Design the end piece that turns 3.969 mm balls round at each end of a rail carriage and spreads grease to them. Datum: x outward from the steel body's end face, y from the rail's middle, z from the underside.

- Balls leave at y ±10, z 5.4 and 12.2, and return at y ±17.92, z 4.29 and 13.31. Separate half-round guides, radius 2.32, stand at y ±13.96 as inner walls.
- Body: sockets 4.6 wide, 2.8 deep at y ±8, z 20.3, with M2.5 threads; more M2.5 at y ±18.5, z 8.8.
- Retainer tabs enter 2.2 mm: one 8 x 1, top at z 15.3; two 2.5 x 0.5 at y ±13.75, z 1.3 to 1.8. Seal-bearing tails at y ±9 to 11.4 enter 9.7 mm.
- M6 x 0.75 grease fitting at z 19.4, through a 1 mm plate; optional feeds from the sides, or from the table at z 25.4 through a 4.5 x 1.5 O-ring.
- Rail: 20 wide, top z 12.9, grooved for the balls.

200,000 a year, up to 70 °C.

Acetal slides well on steel and moulds all these hollows in one shot. Turns, guide seats and grease grooves open toward the body, so the mould parts there.

The cap is 10 mm thick and covers the 9.7 mm tails. Ball ways are 4.4 mm wide. Tongues reach into the rail's grooves to lead balls out, cut back to blunt noses. Two 4.5 mm bosses centre the cap with 0.05 mm of play a side. The slots for the thin tabs narrow to 0.5 mm, so those tabs have almost no play in height.

Grease runs in a groove 1.2 mm wide and 1 mm deep, which the body closes. Side and top feeds end at 0.8 mm walls that a user pierces. The O-ring's seat lies at z 24.2, which squeezes it by 0.3 mm, or 20%.

Pockets 2 mm deep behind the turns keep the walls more even, and 0.6 degrees of draft frees the outside.

The part in FreeCAD (millimetres):

```python
"""Return cap."""

import math
import FreeCAD as App
import Part
from FreeCAD import Vector

RAIL_W, RAIL_H, RAIL_WAIST = 20, 17.5, 14.2
RAIL_FOOT, RAIL_NECK, RAIL_HEAD = 4.2, (6, 9.6), (10.7, 15.5)  # heights of the foot's edge, the waist and the head's side
MOUNTED_H, GAP = 30, 4.6  # top and underside of the carriage above the rail's base
HEIGHT = MOUNTED_H - GAP
BALL_D, GROOVE_R, CONTACT = 3.969, 2.04, 45  # the maker sets the preload by the balls' grade, in steps of microns
ROW_Z, ROW_PITCH = 8.8, 6.8  # middle between the two rows, and their distance
WAY_D, TURN_R, SPLAY = 4.4, 4, 8  # return way, turn radius, each circuit's tilt from level
BALL_PITCH = 4
IN_ROW = 13
ROW_L = IN_ROW * BALL_PITCH
TURN_Y = RAIL_W / 2 + TURN_R * math.cos(math.radians(SPLAY))
TURN_RISE = ROW_PITCH / 2 + TURN_R * math.sin(math.radians(SPLAY))
LENGTH = 50.5
EDGE = 1
BREAK = 0.3
ROOT_R = 1  # the steel body's inside corners are round for the die and the cutter
CEILING = 15.4
REBATE_Y = 16
REBATE_H = 1.8
TURN_X = (ROW_L - LENGTH) / 2  # the turns start this far inside the caps
MOUTH_D = 4.8  # lead-in of raceways, return bores and turns
SCREW_HOLE = 2.7
HEAD_ROOM = 5.4
LEG_SCREW_Y = 18.5
BRIDGE_SCREW_Y = 8
BRIDGE_SCREW_Z = 20.3
SOCKET_D = 4.6
BOSS_H = 2.6
LEAD_IN = 0.25  # of sockets, bosses, slots and guides
CAP_T, CAP_W, CAP_H, DRAFT = 10, 42, 24, 0.6
PAD_W, PAD_H, RING_D, RING_DEPTH = 10, 0.7, 7.5, 0.5  # the table squeezes a 4.5 x 1.5 O-ring on this seat
PORT_Z = HEIGHT - 6
PORT_D = 6
SIDE_PORT_X, SIDE_PORT_D, SIDE_PORT_DEPTH = 6, 5.3, 6  # core hole of the grease fitting's M6 x 0.75 thread
LABEL_X, LABEL_Z, LABEL_W, LABEL_H, LABEL_DEPTH = 5.3, 7.5, 4, 11.5, 0.3
RAIL_PLAY, FIT, CLOSE_FIT, HEAD_SEAT = 0.25, 0.1, 0.05, 4  # the fits are the play on each side of a boss or tab
NOSE_X, NOSE_H = 4.2, 7.5  # the scoop tongues are cut back to blunt noses
WELL_D, PIERCE_T, DUCT_Z, DUCT_W, DUCT_DEPTH = 2, 0.8, 16.75, 1.2, 1  # grease ways, and the wall that shuts an unused port
TOP_PORT_X, WELL_Y = CAP_T / 2, CAP_W / 2 - SIDE_PORT_DEPTH - PIERCE_T - WELL_D / 2
CORING_Y, CORING_W, CORING_H, CORING_DEPTH = 15.6, 8, 14, 2
CORE_PINS, CORE_PIN_D = [(4.4, 15.5), (8, 15.3), (13.4, ROW_Z)], 1.8
GUIDE_R = 2.3
PORT_HOLE = 6.2
TAB_L = 2.5
FRAME_TOP = CEILING - FIT
FRAME_TAB_W = 8
FRAME_TAB_T = 1
STRIP_T = 0.5
STRIP_TAB_W = 2.5
STRIP_OUT = REBATE_Y - ROOT_R
TAIL_OUT = 11.4
STRIP_Z = REBATE_H - STRIP_T
STRIP_TAB_Y = STRIP_OUT - STRIP_TAB_W / 2
SIDES = (1, -1)
X = Vector(1, 0, 0)
SLOPE = math.tan(math.radians(DRAFT))
LEG_SCREWS = [(s * LEG_SCREW_Y, ROW_Z) for s in SIDES]
BRIDGE_SCREWS = [(s * BRIDGE_SCREW_Y, BRIDGE_SCREW_Z) for s in SIDES]
OFF_Y, OFF_Z = ((GROOVE_R - BALL_D / 2) * f(math.radians(CONTACT)) for f in (math.cos, math.sin))
RAIL_GROOVES = [(s * (RAIL_W / 2 + OFF_Y), ROW_Z + k * (ROW_PITCH / 2 + OFF_Z)) for s in SIDES for k in SIDES]
CIRCUITS = [App.Placement(Vector(0, s * TURN_Y, ROW_Z + k * TURN_RISE), App.Rotation(X, 90 - s * (90 - k * SPLAY)))
            for s in SIDES for k in SIDES]


def polygon(x, points):
    """A closed wire through (y, z) points in the plane at x."""
    corners = [Vector(x, y, z) for y, z in points]
    return Part.makePolygon(corners + corners[:1])


def rectangle(x, y, z, width, height):
    """A wire about its middle, in the plane at x."""
    w, h = width / 2, height / 2
    return polygon(x, [(y - w, z - h), (y + w, z - h), (y + w, z + h), (y - w, z + h)])


def slot(a, b, radius):
    """A wire at one distance round the line from a to b, in a plane across x."""
    along = (b - a).normalize() * radius
    side = X.cross(along)
    return Part.Wire([
        Part.LineSegment(a - side, b - side).toShape(),
        Part.Arc(b - side, b + along, b + side).toShape(),
        Part.LineSegment(b + side, a + side).toShape(),
        Part.Arc(a + side, a - along, a - side).toShape(),
    ])


def drafted(wire, length, growth):
    """A solid from the wire along x, its outline grown at the far end."""
    end = Part.Face(wire).makeOffset2D(growth, 2).Wires[0]
    return Part.makeLoft([wire, end.translated(Vector(length, 0, 0))], True, True)


def rail_section(x, play):
    """The rail's section at x, grown by play."""
    side, waist = RAIL_W / 2, RAIL_WAIST / 2
    half = [(side, 0), (side, RAIL_FOOT), *[(waist, h) for h in RAIL_NECK], *[(side, h) for h in RAIL_HEAD], (waist, RAIL_H)]
    outline = half + [(-y, h) for y, h in reversed(half)]
    section = Part.Face(polygon(x, [(y, h - GAP) for y, h in outline]))
    for y, z in RAIL_GROOVES:
        groove = Part.Circle(Vector(x, y, z), X, GROOVE_R).toShape()
        section = section.cut(Part.Face(Part.Wire(groove))).Faces[0]
    return section.makeOffset2D(play, 2).Wires[0]


def rail_taper(*stations):
    """A solid through the rail's section, grown by a play at each x."""
    return Part.makeLoft([rail_section(x, play) for x, play in stations], True, True)


def bend_plan(radius):
    """A half round about a turn's axis, run out to the body's end face."""
    a, b = Vector(0, -radius, 0), Vector(TURN_X, -radius, 0)
    c, d = Vector(TURN_X, radius, 0), Vector(0, radius, 0)
    return Part.Face(Part.Wire([
        Part.LineSegment(a, b).toShape(),
        Part.Arc(b, Vector(TURN_X + radius, 0, 0), c).toShape(),
        Part.LineSegment(c, d).toShape(),
        Part.LineSegment(d, a).toShape(),
    ]))


def turn_room():
    """The room of a turn and its guide, flared at the return bore."""
    r = WAY_D / 2
    straight = Part.Face(slot(Vector(0, -TURN_R, 0), Vector(0, TURN_R, 0), r)).extrude(Vector(TURN_X, 0, 0))
    a, b = Vector(TURN_X, 0, -r), Vector(TURN_X, -TURN_R, -r)
    c, d = Vector(TURN_X, -TURN_R, r), Vector(TURN_X, 0, r)
    profile = Part.Face(Part.Wire([
        Part.LineSegment(a, b).toShape(),
        Part.Arc(b, Vector(TURN_X, -TURN_R - r, 0), c).toShape(),
        Part.LineSegment(c, d).toShape(),
        Part.LineSegment(d, a).toShape(),
    ]))
    bend = profile.revolve(Vector(TURN_X, 0, 0), Vector(0, 0, 1), 180)
    mouth = Part.makeCone(MOUTH_D / 2, r, TURN_X, Vector(0, TURN_R, 0), X)
    return straight.multiFuse([bend, mouth]).removeSplitter()


def cap_blank():
    """The cap's drafted outside, from its face on the body at x = 0."""
    side, pad = CAP_W / 2, PAD_W / 2
    half = [(side, 0), (side, CAP_H - EDGE), (side - EDGE, CAP_H), (pad, CAP_H), (pad - PAD_H, CAP_H + PAD_H)]
    outline = half + [(-y, z) for y, z in reversed(half)]
    return drafted(polygon(0, outline), CAP_T, -CAP_T * SLOPE)


def cap_ways():
    """The hollows that open toward the body: rail way, turns, guide seats, slots and grease ways"""
    ways = [rail_taper((0, RAIL_PLAY + CAP_T * SLOPE), (CAP_T, RAIL_PLAY))]  # leaves the scoop tongues
    # a ball climbs the turn's wall beside the nose before it gets there
    ways.append(drafted(rectangle(NOSE_X, 0, ROW_Z, RAIL_W + 2 * RAIL_PLAY, NOSE_H), -NOSE_X, NOSE_X * SLOPE))
    turn = turn_room()
    for circuit in CIRCUITS:
        ways.append(turn.transformed(circuit.toMatrix()))
    guide = bend_plan(GUIDE_R).extrude(Vector(0, 0, 2 * TURN_RISE))
    for s in SIDES:
        ways.append(guide.translated(Vector(0, s * TURN_Y, ROW_Z - TURN_RISE)))
    ways.append(Part.makeBox(TAB_L, FRAME_TAB_W + 2 * FIT, FRAME_TAB_T + 2 * FIT,
                             Vector(0, -FRAME_TAB_W / 2 - FIT, FRAME_TOP - FRAME_TAB_T - FIT)))
    for s in SIDES:  # slots that close from a lead-in down to the steel tabs' own thickness
        ways.append(Part.makeLoft([
            rectangle(x, s * STRIP_TAB_Y, STRIP_Z + STRIP_T / 2, STRIP_TAB_W + 2 * (CLOSE_FIT + play), STRIP_T + 2 * play)
            for x, play in ((0, LEAD_IN), (2 * LEAD_IN, CLOSE_FIT / 2), (TAB_L, 0))
        ], True, True))
    # rebates for the lower retainers' tails
    ways.append(drafted(rectangle(CAP_T, 0, 0, 2 * (TAIL_OUT + FIT), 2 * REBATE_H), -CAP_T, CAP_T * SLOPE))
    ways.append(Part.makeBox(DUCT_DEPTH, 2 * TURN_Y, DUCT_W, Vector(0, -TURN_Y, DUCT_Z - DUCT_W / 2)))
    for s in SIDES:
        ways.append(Part.makeBox(DUCT_DEPTH, DUCT_W, WAY_D,
                                 Vector(0, s * TURN_Y - DUCT_W / 2, DUCT_Z + DUCT_W / 2 - WAY_D)))
    well_depth, reach = SIDE_PORT_X + WELL_D / 2, (PORT_D - WELL_D) / 2
    for s in SIDES:  # behind the side port's piercing wall
        ways.append(Part.makeLoft([
            slot(Vector(x, s * WELL_Y, PORT_Z - reach), Vector(x, s * WELL_Y, PORT_Z + reach), WELL_D / 2 - x * SLOPE)
            for x in (0, well_depth)
        ], True, True))
    # the chamber ahead of the stub rises to the top port's piercing wall
    ways.append(Part.makeCylinder(PORT_HOLE / 2, TOP_PORT_X, Vector(0, 0, PORT_Z), X))
    ways.append(Part.makeBox(TOP_PORT_X, WELL_D, CAP_H + PAD_H - RING_DEPTH - PIERCE_T - PORT_Z,
                             Vector(0, -WELL_D / 2, PORT_Z)))
    return ways


def cap_side_hollows():
    """The blind port and the label field of the +y side."""
    mouth, inward = Vector(SIDE_PORT_X, CAP_W / 2, PORT_Z), Vector(0, -1, 0)
    r = SIDE_PORT_D / 2
    port = Part.makeCone(r, r - SIDE_PORT_DEPTH * SLOPE, SIDE_PORT_DEPTH, mouth, inward)
    lead_in = Part.makeCone(r + BREAK, r - BREAK, 2 * BREAK, mouth, inward)
    label = Part.makeBox(LABEL_W, LABEL_DEPTH, LABEL_H,
                         Vector(LABEL_X - LABEL_W / 2, CAP_W / 2 - LABEL_DEPTH, LABEL_Z - LABEL_H / 2))
    return port.multiFuse([lead_in, label])


cap = cap_blank()
for way in cap_ways():
    cap = cap.cut(way)
hollows = cap_side_hollows()
cap = cap.cut(hollows)
cap = cap.cut(hollows.mirror(Vector(0, 0, 0), Vector(0, 1, 0)))
# seat of the top port's O-ring
cap = cap.cut(Part.makeCylinder(RING_D / 2, RING_DEPTH, Vector(TOP_PORT_X, 0, CAP_H + PAD_H - RING_DEPTH)))
for y, z in BRIDGE_SCREWS:  # locating bosses
    boss = Part.makeCylinder(SOCKET_D / 2 - CLOSE_FIT, BOSS_H, Vector(-BOSS_H, y, z), X)
    boss = boss.makeChamfer(LEAD_IN, [e for e in boss.Edges if e.BoundBox.XMax < -BOSS_H / 2])
    cap = cap.fuse(boss)

cap = cap.cut(Part.makeCylinder(PORT_D / 2, CAP_T, Vector(0, 0, PORT_Z), X))
for y, z in BRIDGE_SCREWS:
    cap = cap.cut(Part.makeCylinder(SCREW_HOLE / 2, BOSS_H + CAP_T, Vector(-BOSS_H, y, z), X))
for y, z in LEG_SCREWS:
    cap = cap.cut(Part.makeCone(SCREW_HOLE / 2, SCREW_HOLE / 2 + CAP_T * SLOPE, CAP_T, Vector(0, y, z), X))

# room for the bridge screws' heads, and coring
rooms = [(y, z, HEAD_ROOM / 2) for y, z in BRIDGE_SCREWS]
rooms += [(s * y, z, CORE_PIN_D / 2) for s in SIDES for y, z in CORE_PINS]
for y, z, r in rooms:
    cap = cap.cut(Part.makeCone(r, r + CAP_T * SLOPE, CAP_T, Vector(HEAD_SEAT, y, z), X))

for s in SIDES:  # coring behind the turns
    coring = Part.makeBox(CORING_DEPTH, CORING_W, CORING_H,
                          Vector(CAP_T - CORING_DEPTH, s * CORING_Y - CORING_W / 2, ROW_Z - CORING_H / 2))
    coring = coring.makeFillet(1, [e for e in coring.Edges if e.BoundBox.XLength > CORING_DEPTH / 2])
    coring = coring.cut(Part.makeCylinder(HEAD_ROOM / 2, CORING_DEPTH,
                                          Vector(CAP_T - CORING_DEPTH, s * LEG_SCREW_Y, ROW_Z), X))
    cap = cap.cut(coring)

result = cap.removeSplitter()
Part.show(result)
```
